- Leads four cables, a bundle about 26 mm across, through the middle of a greased reducer, and keeps the grease off them.
- Datum: the forearm's inner wall face, which the tube is fixed to. The wall is 18 mm thick, but only 9 mm round the tube, where a room for grease is sunk into its far side. It has a Ø45 bore, a step of Ø50.4 × 1.5 mm for an O-ring of 2 mm cord, and four M4 threads on Ø60, 8 mm deep, whose holes go through into the grease.
- Beyond the wall, the reducer's input turns round the tube at up to 1,400 rpm, with a bore of Ø50.
- A lip seal 45 × 62 × 8 stands in the elbow, 142 to 150 mm from the datum. Its free lip is Ø42.9, and the tube enters it blind.
- The elbow's outer face is at 160 mm.
- The tube turns ±200° in the seal, at up to 255°/s.
- 400 a year.

The seal's lip needs a hard, smooth, round track, so the tube is C45, turned from thick-walled tube, hardened under the seal and ground along its length.

It measures Ø44.96 outside, which slips into the forearm's bore and leaves 2.5 mm to the turning input. The bore is Ø39, so the 26 mm bundle lies loose in a 3 mm wall. Both inner edges are broken, so that they don't cut the cables as the tube turns.

A Ø72 flange, 6 mm thick, takes four M4 screws and presses the O-ring into its step. The screws' holes open into the grease, so the screws are set with thread sealant. O-ring and sealant together close the grease room at this end.

The tube is 153 mm long. Its far end tapers at 20° to Ø41.5, small enough to enter the free lip without folding it. The full diameter runs to 148 mm, past the place where the lip bears. The end stays 7 mm inside the elbow's face.

The model, in build123d:

```python
"""J4 guard tube."""

import math
from dataclasses import dataclass
from build123d import *

DOWN = (0, 0, -1)
NEAR = (0, -1, 0)
FRONT = (-1, 0, 0)
REAR = (1, 0, 0)
CENTRE = ((0, 0),)
STOCK = 3
PLAY = 0.04
LEAD = 1                        # lead-in chamfer of seats
PITCH = {3: 0.5, 4: 0.7, 5: 0.8, 6: 1, 8: 1.25, 10: 1.5, 12: 1.75, 16: 2}
CLEAR = {3: 3.4, 4: 4.5, 5: 5.5, 6: 6.6, 8: 9, 10: 11, 12: 13.5, 16: 17.5}
SPOT = {4: 8, 5: 10, 6: 11, 8: 15, 10: 18, 12: 20, 16: 26}
FINE = {8: 1, 12: 1.5, 14: 1, 16: 1.5, 20: 1, 25: 1.5, 32: 1.5, 50: 1.5}     # threads of plugs, glands and fittings
PLUG_M = 8
PLUG_L = 8
ZERO_D, ZERO_DEPTH = 6, 8       # reamed on both sides of every axis; a two-pin gauge enters the pair only at the axis's zero
SINK_D, CAP_D = 15, 17          # countersink for ISO 10642 M6, and the hole for a cap over it


@dataclass(frozen=True)
class Reducer:
    """A cycloidal reducer; its case bears on z = 0 and its carrier looks along +z."""
    od: int
    pcd: int
    n: int
    m: int
    pilot: int
    spigot: int
    back: int
    flange: int
    nose: int
    face: int
    out_d: int
    out_pcd: int
    out_n: int
    out_m: int
    input_d: int
    dowel: int
    race: int       # the radial section of its main bearings
    ratio: float
    moment: int     # N m of tilt that its main bearings bear in running; twice this in an emergency stop


REDUCER_4 = Reducer(222, 204, 12, 8, 184, 10, 30, 18, 42, 54, 160, 128, 9, 10, 62, 6, 10, 32.54, 2450)      # the long type, with its bearings wide apart
TUBE_4 = (45, 39, 72, 6)
TUBE_GROOVE_W = 2.7
TUBE_GROOVE_H = 1.5
SEAL_LEADS, SEAL_LEAD_ANGLE = {75: 4.5, 45: 3.5, 20: 2}, 20     # DIN 3760: by shaft, what its lead-in takes off the diameter, so that its end enters the free lip
BARREL_X1 = -116
J4_SEAT_X = -204
COLLAR_R = 115
REAR_X0 = -236
SEAM_X = -585
SEAM_PCD = 208
SEAM_MOUTH = 174
HATCH_X, HATCH_Y, HATCH_L, HATCH_W = -421, -108, 198, 106


def facing(way, x=0, y=0, z=0, turn=0):
    """A work plane at a point, looking one way, turned about its normal."""
    plane = Plane((x, y, z), x_dir=(0, 1, 0) if way[0] else (1, 0, 0), z_dir=way)
    return Plane(plane.location * Rot(0, 0, turn))


def moved(plane, x=0, y=0, z=0):
    return Plane(plane.location * Pos(x, y, z))


def flipped(plane, z=0):
    return Plane(plane.location * Pos(0, 0, z) * Rot(180, 0, 0))


def radial(axis, r, z, turn):
    """A work plane that looks outward from an axis."""
    return Plane(axis.location * Pos(0, 0, z) * Rot(0, 0, turn) * Pos(r, 0, 0) * Rot(0, 90, 0))


def polar(r, angle):
    return r * math.cos(math.radians(angle)), r * math.sin(math.radians(angle))


def circle(pcd, n, start=0):
    return tuple(polar(pcd / 2, start + 360 * k / n) for k in range(n))


def grid(w, h):
    return ((w / 2, h / 2), (-w / 2, h / 2), (-w / 2, -h / 2), (w / 2, -h / 2))


def tangents(circles):
    """For circles (x, y, r) in anticlockwise order: where a taut band meets, rounds and leaves each."""
    ways = []
    for (x0, y0, r0), (x1, y1, r1) in zip(circles, [*circles[1:], circles[0]]):
        ways.append(math.atan2(y1 - y0, x1 - x0) - math.acos((r0 - r1) / math.hypot(x1 - x0, y1 - y0)))
    spans = [(a, a + (b - a) % math.tau) for a, b in zip([ways[-1], *ways], ways)]
    return [[(x + r * math.cos(t), y + r * math.sin(t)) for t in (a, (a + b) / 2, b)] for (x, y, r), (a, b) in zip(circles, spans)]


def band(*circles):
    """The outline of a taut band round circles."""
    arcs = tangents(circles)
    edges = []
    for arc, after in zip(arcs, [*arcs[1:], arcs[0]]):
        edges += [Edge.make_three_point_arc(*arc), Edge.make_line(arc[2], after[0])]
    return Face(Wire(edges))


def oblong(x0, x1, y0, y1, r):
    return band((x1 - r, y1 - r, r), (x0 + r, y1 - r, r), (x0 + r, y0 + r, r), (x1 - r, y0 + r, r))


def square(w, h, r):
    return oblong(-w / 2, w / 2, -h / 2, h / 2, r)


def corners(points):
    """For points (x, y) or (x, y, radius): each corner as one point, or as the three points of its arc."""
    out = []
    for before, p, after in zip([points[-1], *points], points, [*points[1:], points[0]]):
        c = Vector(p[:2])
        if len(p) == 2:
            out.append([c])
            continue
        a, b = (Vector(before[:2]) - c).normalized(), (Vector(after[:2]) - c).normalized()
        half = math.acos(a.dot(b)) / 2
        leg = p[2] / math.tan(half)
        out.append([c + a * leg, c + (a + b).normalized() * (p[2] / math.sin(half) - p[2]), c + b * leg])
    return out


def outline(*points):
    """A polygon whose corners may be rounded."""
    spots, edges = corners(points), []
    for spot, after in zip(spots, [*spots[1:], spots[0]]):
        if len(spot) == 3:
            edges.append(Edge.make_three_point_arc(*spot))
        edges.append(Edge.make_line(spot[-1], after[0]))
    face = Face(Wire(edges))
    return face if face.normal_at().Z > 0 else -face


def turned(plane, *points, mode=Mode.ADD):
    """Revolves a profile of (r, z) about the plane's normal."""
    side = Plane(plane.location * Rot(0, 0, 37) * Rot(90, 0, 0))
    return revolve(side * outline(*points), Axis(plane.origin, plane.z_dir), mode=mode)


@dataclass(frozen=True, eq=False)
class Round:
    """A round face or bore. inner: where its floor begins; cored: its wall as cast (None on an open face, 0 in solid metal); seat: its wall is a fit."""
    name: str
    at: Plane
    d: float
    height: float
    inner: float = 0
    cored: float = None
    lead: float = 0
    seat: bool = True


@dataclass(frozen=True, eq=False)
class Flat:
    """An oblong face or pocket, milled down by height; corner: its radius."""
    name: str
    at: Plane
    w: float
    h: float
    height: float = STOCK + 1
    corner: float = 10


@dataclass(frozen=True, eq=False)
class Holes:
    """kind: drill, ream, tap, port (a fine thread), sink (countersunk in the point of a cap's hole) or spot (a spot face, cut from depth above). through: the drill's whole depth."""
    name: str
    at: Plane
    points: tuple
    d: float
    depth: float
    kind: str = "drill"
    through: float = 0

    @property
    def pitch(self):
        return FINE[self.d] if self.kind == "port" else PITCH[self.d]

    @property
    def drill(self):
        return round(self.d - self.pitch + 0.01, 1) if self.kind in ("tap", "port") else self.d - (0.2 if self.d <= 13 else 0.5) * (self.kind == "ream")

    @property
    def drilled(self):
        return self.through or self.depth + (3 * self.pitch if self.kind in ("tap", "port") else 1.5 * (self.kind == "ream"))

    def places(self, z=0):
        return [self.at.location * Pos(x, y, z) for x, y in self.points]


def cutters(feature):
    """The solids that one feature takes away."""
    f = feature
    if isinstance(f, Flat):
        return [Solid.extrude(f.at * square(f.w, f.h, f.corner), f.at.z_dir * f.height)]
    if isinstance(f, Round):
        r, h = f.d / 2, f.height
        rim = [(r, h - f.lead), (r + f.lead, h)] if f.lead else [(r, h)]
        return [f.at * Solid.revolve(Plane.XZ * outline((0, 0), (r, 0), *rim, (0, h)), 360, Axis.Z)]
    r, core = f.d / 2, f.drill / 2
    if f.kind == "spot":
        profile = [(0, 0), (r, 0), (r, f.depth), (0, f.depth)]
    else:
        step = [(r, -f.depth), (core, -f.depth)] if core < r and f.drilled > f.depth else []
        edge = core if step else r
        mouth = [(0, 0), (CAP_D / 2, 0), (SINK_D / 2 - 1.5, -1.5), (r, r - SINK_D / 2)] if f.kind == "sink" else [(0, 0.5), (r, 0.5)]
        point = 0.3 * f.drill if f.kind == "port" and f.through else 0      # where it breaks into a room, the drill's point marks the far wall
        profile = [*mouth, *step, (edge, -f.drilled), (0, -f.drilled - point)]
    tool = Solid.revolve(Plane.XZ * outline(*profile), 360, Axis.Z)
    return [place * tool for place in f.places()]


def machine(features):
    """Cuts the features out of the part that is being built."""
    for kinds in ((Round, Flat), (Holes,)):
        tools = [solid for f in features.values() if isinstance(f, kinds) for solid in cutters(f)]
        if tools:
            add(tools, mode=Mode.SUBTRACT, clean=False)


def named(*features):
    return {f.name: f for f in features}


def carrier_seat(name, at, reducer, recess, wall, inner, spot=None):
    """The seat of a reducer's carrier: H7 recess, bolt circle with spot faces behind, and the hole of the diamond pin that clocks it."""
    r = reducer
    bolts = circle(r.out_pcd, r.out_n, 180 / r.out_n)
    return [Round(f"{name} recess", at, r.out_d, recess, inner, r.out_d - 2 * STOCK, LEAD),
            Holes(f"{name} carrier screws", at, bolts, CLEAR[r.out_m], wall + STOCK + 2),
            Holes(f"{name} spot faces", flipped(at, -wall), bolts, spot or SPOT[r.out_m], STOCK + 1, "spot"),
            Holes(f"{name} carrier dowel", at, (polar(r.out_pcd / 2, 0),), r.dowel, r.dowel * 1.5, "ream")]


def grease_ports(name, at, points, wall):
    """The plane lies 1 above the cast face."""
    return Holes(f"{name} grease ports", at, points, PLUG_M, PLUG_L + 4 if wall > 18 else wall - 1.5, "port", wall)


def tube_seat(at, sizes, rim):
    """Where a guard tube's flange bears: its face, the O-ring's step, and the lead-in of the bore."""
    od, cored = sizes[0], sizes[0] - 2 * STOCK
    return [Round("tube seat", at, sizes[2] + rim, STOCK + 1, cored), Round("tube ring step", moved(at, z=-TUBE_GROOVE_H), od + 2 * TUBE_GROOVE_W, TUBE_GROOVE_H, cored),
            Round("tube lead-in", moved(at, z=-TUBE_GROOVE_H - 3), od, 3, cored, cored, 0.5)]


def zero_hole(name, at):
    return Holes(f"{name} zero hole", at, CENTRE, ZERO_D, ZERO_DEPTH, "ream", ZERO_DEPTH)


J4_OUT = facing(REAR, J4_SEAT_X - REDUCER_4.face)
TUBE_AXIS = facing(REAR)
HATCH = facing(NEAR, HATCH_X, HATCH_Y)
HATCH_SCREWS = ((HATCH_L / 2 - 11, 0), (11 - HATCH_L / 2, 0), *grid(62, HATCH_W - 20))
J4_WALL, J4_SUMP_H = 18, 9
J4_NOSE, J4_NOSE_D = facing(REAR, J4_SEAT_X - REDUCER_4.nose - 2), REDUCER_4.pilot + 4      # room for the nose of the reducer's case
SEAM_BOLTS = circle(SEAM_PCD, 12, 15)
SEAM_DOWELS = circle(SEAM_PCD, 2)       # a round and a diamond pin in place of a spigot, since the front forearm is too long to stand in the mill or turn in the lathe
REAR_FOREARM_FEATURES = named(
    Round("rear face", facing(REAR, REAR_X0), 2 * COLLAR_R + 8, STOCK + 1, J4_NOSE_D - 2 * STOCK),
    Round("nose counterbore", J4_NOSE, J4_NOSE_D, REAR_X0 - J4_NOSE.origin.X, REDUCER_4.out_d - 2 * STOCK, J4_NOSE_D - 2 * STOCK, seat=False),
    *carrier_seat("J4", J4_OUT, REDUCER_4, J4_NOSE.origin.X - J4_OUT.origin.X, J4_WALL, 86, 24),
    Round("tube bore", moved(J4_OUT, z=-J4_WALL - STOCK - 1), TUBE_4[0], J4_WALL + STOCK + 2 - J4_SUMP_H, TUBE_4[0] - 2 * STOCK, TUBE_4[0] - 2 * STOCK),
    *tube_seat(flipped(J4_OUT, -J4_WALL), TUBE_4, 2),
    grease_ports("J4", radial(J4_OUT, COLLAR_R + 1, 1.5 - J4_SUMP_H, 280), CENTRE, 78),
    zero_hole("J4", radial(TUBE_AXIS, COLLAR_R, REAR_X0 - 16, 90)),
    Holes("tube screws", flipped(J4_OUT, -J4_WALL), circle(TUBE_4[2] - 12, 4, 45), 4, 8, "tap", 15),
    Round("seam face", facing(FRONT, SEAM_X), 2 * COLLAR_R + 8, STOCK + 1, SEAM_MOUTH),
    Holes("seam screws", facing(FRONT, SEAM_X), SEAM_BOLTS, 6, 19, "tap"),
    *[Holes(name, facing(FRONT, SEAM_X), (at,), 8, 11, "ream") for name, at in zip(("seam dowel", "diamond pin"), SEAM_DOWELS)],
    Flat("hatch face", HATCH, HATCH_L + 20, HATCH_W + 20, STOCK + 1, 12),
    Holes("hatch screws", HATCH, HATCH_SCREWS, 4, 7.5, "tap"))
TUBE_4_L = BARREL_X1 - 7 - J4_OUT.origin.X + J4_WALL
TUBE_4_HOLES = named(Holes("screws", facing(DOWN, z=-TUBE_4[3]), REAR_FOREARM_FEATURES["tube screws"].points, CLEAR[4], TUBE_4[3] + 2))
TUBE_EDGE = 0.5     # broken inside the thin end


def seal_lead(shaft):
    """The lead-in of a shaft that enters a lip seal: the radius of its end, and its length."""
    drop = SEAL_LEADS[shaft] / 2
    return shaft / 2 - drop, drop / math.tan(math.radians(SEAL_LEAD_ANGLE))


sizes = TUBE_4
length = TUBE_4_L
holes = TUBE_4_HOLES

od, bore, flange, t = sizes
r, (end, lead) = (od - PLAY) / 2, seal_lead(od)
with BuildPart() as p:
    turned(Plane.XY, (bore / 2 + 1, -t), (flange / 2 - 0.5, -t), (flange / 2, 0.5 - t), (flange / 2, 0), (r, 0),
           (r, length - lead), (end, length), (bore / 2 + TUBE_EDGE, length), (bore / 2, length - TUBE_EDGE), (bore / 2, 1 - t))
    machine(holes)

result = p.part
```
